A crawler's front bay is open at the top and is closed by a removable deck on a foam gasket; this part gives the gasket its seat and holds the deck. Distances run forward from the box wall behind the bay: the bay's front edge is at 122 mm, and its side walls stand 132 mm apart inside. The deck's M3 screws are at 14 and 114 mm, 50 mm to each side of the middle. A battery holder measuring 95 × 86 mm in plan must go in from above. The deck and its camera weigh a little over 1 kg, the surroundings are damp soil, and 50 are made a year.

The gasket needs one flat, unbroken face, so this is a single frame laser-cut from 2 mm 5052 aluminium. It is welded all round to the bay and box and ground flush; four folded flanges would leave corner gaps to fill.

The outline is 122 × 132 mm with square corners that fit the walls. The opening is 99 × 88 mm, which lets the 95 × 86 mm holder through with 2 and 1 mm to spare on each side. Its corners are kept to a 4 mm radius, since a larger one would soon catch the holder.

That leaves 22 mm of land at each side, 13 mm in front and 10 mm behind. Two millimetres is too thin for a good M3 thread, so four 4.2 mm holes take self-clinching nuts from below.

The part in build123d (millimetres):

```python
"""Bay rim. Welded all round to nose, sides and box, and ground flush for the deck's gasket.

The front is toward -x: the box wall is at x = -32, the bay's front edge at x = -154. z = 0 is the underside.
"""

from build123d import *

SIDES = (-1, 1)  # left, right
CLINCH = {3: (4.2, 6.3, 1.5), 5: (6.4, 8.7, 2)}  # self-clinching nuts: shank, body, height
SHEET = 2
BOX_FRONT = -32
BAY_Y = 68
BAY_RIM_FRONT = -154
BAY_OPENING, BAY_OPENING_X = (99, 88), -91.5  # under the deck
DECK_SCREW_X = (-146, -46)
DECK_SCREW_Y = 50
DECK_SCREWS = [(x, s * DECK_SCREW_Y) for x in DECK_SCREW_X for s in SIDES]
BAY_W = 2 * (BAY_Y - SHEET)


def bay_frame(front, length, width, corner):
    """A frame round the bay's opening."""
    with BuildSketch() as frame:
        with Locations((front + length / 2, 0)):
            RectangleRounded(length, width, corner) if corner else Rectangle(length, width)
        with Locations((BAY_OPENING_X, 0)):
            RectangleRounded(*BAY_OPENING, 4, mode=Mode.SUBTRACT)
    return frame.sketch


def bay_rim_outline():
    return bay_frame(BAY_RIM_FRONT, BOX_FRONT - BAY_RIM_FRONT, BAY_W, 0)


with BuildPart() as rim:
    extrude(bay_rim_outline(), SHEET)
    with Locations(*DECK_SCREWS):
        Hole(CLINCH[3][0] / 2)

result = rim.part
```
